An action camera rides on top of a small quadcopter and needs a seat that holds it, softens knocks and guards its lens. The pilot pushes it in and pulls it out by hand.

Datum: the top plate's upper face, x across, y aft from the rotor centre. M3 screws hold the seat at (±11, -70.7), into posts, and at (±11, -36.2), into tapped holes. The plate's nose is notched 15 mm wide back to y = -62.

The camera is 62.3 mm wide, 44.9 high and 24.6 deep, weighs 117 g, and looks forward and 30 degrees up. From its back's lower middle, the lens block is centred 14.4 mm toward +x and 29.5 up; it is 31 x 28.5 mm and stands 8.5 proud. The front display is centred at x = -14.2, 27.8 up. The shutter button is on top at x = -15, 12.7 from the back.

Load: 3.8 N in flight, 11.5 N in a hard landing. 500 a year.

A seat that stretches can hold the camera without a clamp and absorb knocks, so the cradle is moulded in TPU.

A band 30.6 mm wide runs round the body, undersize by 0.3 mm on every face at its middle. It is 2.4 mm thick there and thins toward both edges, because the mould parts at mid-width and pulls sideways. Three slides form the remaining faces.

The lens block sits in a pocket 8.5 mm deep, which stops the camera sliding sideways. A 1 mm lip in front takes scrapes, and its window is 25.8 x 23.2 mm. Framed openings leave display and button free.

The band stands on a foot 3.4 mm thick at the screws, hollowed underneath. The camera's centre comes to y = -48, between the screw rows, so its weight doesn't tip the foot. The screws lie under the band; when empty, it is soft enough to lean aside for a driver.

The part in CadQuery (millimetres):

```python
"""Cradle."""

from math import cos, radians, sin, tan
import cadquery as cq

FRONT_X, FRONT_Y = 11, -70.7
CRADLE_PITCH = 34.5
MID_Y = FRONT_Y + CRADLE_PITCH
FRONT_POSTS = [(-FRONT_X, FRONT_Y), (FRONT_X, FRONT_Y)]
CRADLE_TAPS = [(-FRONT_X, MID_Y), (FRONT_X, MID_Y)]
M3_CLEAR = 3.2
GRIP, LEAD_IN = 0.3, 0.3  # a soft piece is stretched or squeezed by GRIP where it holds
DRAFT = 2
DEEP_DRAFT = 1
NOSE_NOTCH_X, NOSE_NOTCH_Y = 7.2, -62
CRADLE_W, CRADLE_TILT, CRADLE_FOOT_T, CRADLE_EAR, CRADLE_EDGE = 30.6, 30, 3.4, 3.8, 0.6
CRADLE_FRONT_Y, CRADLE_REAR_Y = FRONT_Y - CRADLE_EAR, MID_Y + CRADLE_EAR
CRADLE_FILLET, REAR_NOTCH_X, REAR_NOTCH_MOUTH_X, REAR_NOTCH_Y = 3, 3.8, 7, -39.7
SEAT_Y, SEAT_Z = -48.7, 5.7  # the camera's lower back edge, above the top plate
SEAT_DEPTH, SEAT_H = 24.6, 44.9  # the body of a GoPro Hero 6 or 7; the band's waist is GRIP smaller all round
BAND_T, BAND_BEVEL, BAND_R, FRAME_BLEND = 2.1, 3.6, 3, 1.5
WEDGE_CORES, WEDGE_CORE, WEDGE_CORE_END = [(-6.8, -4.3), (6.8, -4.3)], (11.4, 4.2, 1), 4.6  # hollow underneath
LENS_AT, LENS_GUARD, LENS_WINDOW = (14.4, 29.5), (34.6, 31.4, 7), (25.8, 23.2, 2.5)
LENS_POCKET, LENS_POCKET_DEPTH, LENS_LEAD = (31, 28.5, 5.5), 8.5, 0.5  # keys that camera's lens block, behind the guard's lip
LENS_LIP, LENS_GUARD_L, LENS_NECK_TOP, LENS_EDGE = 1, 5.6, 41, 1
GUARD_FRONT = SEAT_DEPTH + LENS_POCKET_DEPTH + LENS_LIP
GUARD_BACK = GUARD_FRONT - LENS_GUARD_L
DISPLAY_AT, DISPLAY_FRAME, DISPLAY_PROUD = (-15.9, 27.8), (22.2, 24.2, 2), 0.7
DISPLAY_WINDOW_X, DISPLAY_WINDOW = -14.2, (17.4, 17.8, 1)
BUTTON_AT, BUTTON_FRAME, BUTTON_WINDOW = (-15, 12.7), (19.6, 19.4, 2.5), (14, 13.8, 2)


def outline(plane, corners):
    """A closed profile on a plane, from corners (x, y, radius)."""
    points = [cq.Vector(x, y) for x, y, _ in corners]
    profile = cq.Workplane(plane)
    for i, (corner, (_, _, radius)) in enumerate(zip(points, corners)):
        to_last = (points[i - 1] - corner).normalized()
        to_next = (points[(i + 1) % len(points)] - corner).normalized()
        half_angle = to_last.getAngle(to_next) / 2
        setback = radius / tan(half_angle)
        start = corner + to_last * setback
        profile = profile.lineTo(start.x, start.y) if i else profile.moveTo(start.x, start.y)
        if radius:
            middle = corner + (to_last + to_next).normalized() * (radius / sin(half_angle) - radius)
            end = corner + to_next * setback
            profile = profile.threePointArc((middle.x, middle.y), (end.x, end.y))
    return profile.close()


def rounded_rect(plane, at, size):
    """A rectangle (width, height, radius) round a point of a plane."""
    (x, y), (width, height, radius) = at, size
    return outline(plane, [(x + i * width / 2, y + j * height / 2, radius) for i, j in ((-1, -1), (1, -1), (1, 1), (-1, 1))])


def mirrored(corners, x=1, y=1):
    return [(c[0] * x, c[1] * y, c[2]) for c in reversed(corners)]


def camera_seat(forward=0):
    """The action camera's back, in the cradle, or a plane forward of it: x across, y up the back, z along the lens."""
    tilt = radians(CRADLE_TILT)
    normal = cq.Vector(0, -cos(tilt), sin(tilt))
    return cq.Plane(cq.Vector(0, SEAT_Y, SEAT_Z) + normal * forward, cq.Vector(1, 0, 0), normal)


def camera_floor(height):
    """A plane at a height up the camera's back: x across, y along the lens, z downward."""
    seat = camera_seat()
    return cq.Plane(seat.origin + seat.yDir * height, cq.Vector(1, 0, 0), seat.yDir * -1)


def ease(length, draft):
    return length * tan(radians(draft))


def band_stock():
    """Band and foot of the cradle, wider than they end up. The band is thickest in the middle, where the mould parts."""
    tilt, seat = radians(CRADLE_TILT), camera_seat()
    front, top, foot_t = SEAT_DEPTH + BAND_T, SEAT_H + BAND_T, CRADLE_FOOT_T + ease(FRONT_X, DEEP_DRAFT)

    def on_band(forward, up):
        point = seat.toWorldCoords((0, up, forward))
        return (point.y, point.z, BAND_R)

    rise, front_y, rear_y = SEAT_Z - foot_t, CRADLE_FRONT_Y - 1, CRADLE_REAR_Y + 1
    back_root = (SEAT_Y + BAND_T / cos(tilt) - rise * tan(tilt), foot_t, CRADLE_FILLET)
    front_root = (SEAT_Y - BAND_T / sin(tilt) + rise / tan(tilt), foot_t, CRADLE_FILLET)
    band = [on_band(-BAND_T, top - BAND_BEVEL), on_band(BAND_BEVEL - BAND_T, top), on_band(front, top), on_band(front, -BAND_T)]
    side = [(front_y, -1, 0), (rear_y, -1, 0), (rear_y, foot_t, 0), back_root, *band, front_root, (front_y, foot_t, 0)]
    below = cq.Workplane("XY").rect(4 * CRADLE_W, 8 * SEAT_H).extrude(-5)
    return (
        outline(cq.Plane.named("YZ"), side)
        .extrude(CRADLE_W, taper=DEEP_DRAFT)
        .mirror("YZ", union=True)
        .cut(below)
    )


def side_frame(plane, at, frame):
    """A frame that stands out of the band's -x side, blended into its edge."""
    (x, y), (width, height, radius), edge, root = at, frame, -CRADLE_W / 2, frame[1] / 2 + FRAME_BLEND + 0.1
    half = [(edge + 1, root, 0), (edge, root, 0), (edge, height / 2, FRAME_BLEND), (x - width / 2, height / 2, radius)]
    corners = [(cx, cy + y, r) for cx, cy, r in half + mirrored(half, y=-1)]
    start = cq.Plane(plane.origin - plane.zDir * (2 * BAND_T), plane.xDir, plane.zDir)
    return outline(start, corners).extrude(4 * BAND_T).intersect(band_stock())


def lens_guard():
    """The ring round the lens. Its neck joins the band inboard and below, so that a finger lifts the far side over the lens block."""
    around_neck = (
        cq.Workplane(camera_seat(GUARD_BACK))
        .rect(4 * CRADLE_W, 4 * SEAT_H)
        .rect(CRADLE_W, 2 * LENS_NECK_TOP)
        .extrude(SEAT_DEPTH - GUARD_BACK)
    )
    return (
        rounded_rect(camera_seat(GUARD_FRONT), LENS_AT, LENS_GUARD)
        .extrude(-(GUARD_FRONT - SEAT_DEPTH - BAND_T / 2), taper=-DEEP_DRAFT)
        .faces(cq.selectors.DirectionMinMaxSelector(camera_seat().zDir, True))
        .edges()
        .fillet(LENS_EDGE)
        .cut(around_neck)
    )


def cradle_blank():
    """The cradle before its screw holes are drilled. Stands on z = 0, in the frame's own x and y."""
    seat, half = camera_seat(), CRADLE_W / 2
    roof, face = camera_floor(SEAT_H - 2 * GRIP), camera_seat(SEAT_DEPTH - 2 * GRIP)
    plan = [(NOSE_NOTCH_X - LEAD_IN, NOSE_NOTCH_Y, 6.5), (NOSE_NOTCH_X, CRADLE_FRONT_Y, CRADLE_EAR),
            (half, CRADLE_FRONT_Y, CRADLE_EAR), (half, CRADLE_REAR_Y, 2.5), (REAR_NOTCH_MOUTH_X, CRADLE_REAR_Y, 2.5),
            (REAR_NOTCH_X, REAR_NOTCH_Y, 4.5)]
    back, front, low, high = GRIP, SEAT_DEPTH - GRIP, GRIP, SEAT_H - GRIP
    room = [(back, low, 0.5), (front, low, 0.5), (front, high, 2), (back + BAND_BEVEL / 2, high, 1), (back, high - BAND_BEVEL / 2, 1)]

    above_foot = (
        cq.Workplane("XY")
        .box(CRADLE_W, 2 * SEAT_H, 2 * SEAT_H, centered=(True, True, False))
        .translate((0, SEAT_Y, CRADLE_FOOT_T + 1))
    )
    cradle = (
        outline(cq.Plane.named("XY"), plan + mirrored(plan, x=-1))
        .extrude(CRADLE_FOOT_T + 1)
        .union(above_foot)
        .intersect(band_stock())
    )
    walls = cradle.faces().filter(lambda wall: abs(wall.normalAt().z) < 0.001)
    cradle = walls.edges("not |Z").filter(lambda edge: edge.Center().z > 1).fillet(CRADLE_EDGE)

    cradle = (
        cradle.union(lens_guard())
        .union(side_frame(roof, BUTTON_AT, BUTTON_FRAME))
        .union(side_frame(face, DISPLAY_AT, DISPLAY_FRAME))
    )
    display_pad = rounded_rect(camera_seat(SEAT_DEPTH + BAND_T / 2), DISPLAY_AT, DISPLAY_FRAME)
    cradle = cradle.union(display_pad.extrude(BAND_T / 2 + DISPLAY_PROUD))

    camera = outline(cq.Plane(seat.origin, seat.zDir, cq.Vector(-1, 0, 0)), room)
    cradle = cradle.cut(camera.extrude(CRADLE_W, taper=-DEEP_DRAFT).mirror("YZ", union=True))
    pocket = rounded_rect(camera_seat(GUARD_FRONT - LENS_LIP), LENS_AT, LENS_POCKET)
    cradle = cradle.cut(pocket.extrude(-(LENS_POCKET_DEPTH + 1), taper=-DEEP_DRAFT))
    lead_in = rounded_rect(camera_seat(SEAT_DEPTH + LENS_LEAD), LENS_AT, LENS_POCKET)
    cradle = cradle.cut(lead_in.extrude(-2 * LENS_LEAD, taper=-45))
    window = rounded_rect(camera_seat(GUARD_FRONT), LENS_AT, LENS_WINDOW)
    cradle = cradle.cut(window.extrude(-LENS_LIP))
    display = rounded_rect(face, (DISPLAY_WINDOW_X, DISPLAY_AT[1]), DISPLAY_WINDOW)
    cradle = cradle.cut(display.extrude(2 * BAND_T, taper=-DRAFT))
    button = rounded_rect(roof, BUTTON_AT, BUTTON_WINDOW)
    cradle = cradle.cut(button.extrude(-2 * BAND_T, taper=-DRAFT))
    for at in WEDGE_CORES:
        core = rounded_rect(camera_seat(WEDGE_CORE_END), at, WEDGE_CORE)
        cradle = cradle.cut(core.extrude(-3 * SEAT_Z, taper=-DEEP_DRAFT))
    return cradle


screw_holes = (
    cq.Workplane("XY")
    .pushPoints(FRONT_POSTS + CRADLE_TAPS)
    .circle(M3_CLEAR / 2)
    .extrude(CRADLE_FOOT_T + 1)
)

result = cradle_blank().cut(screw_holes)
```
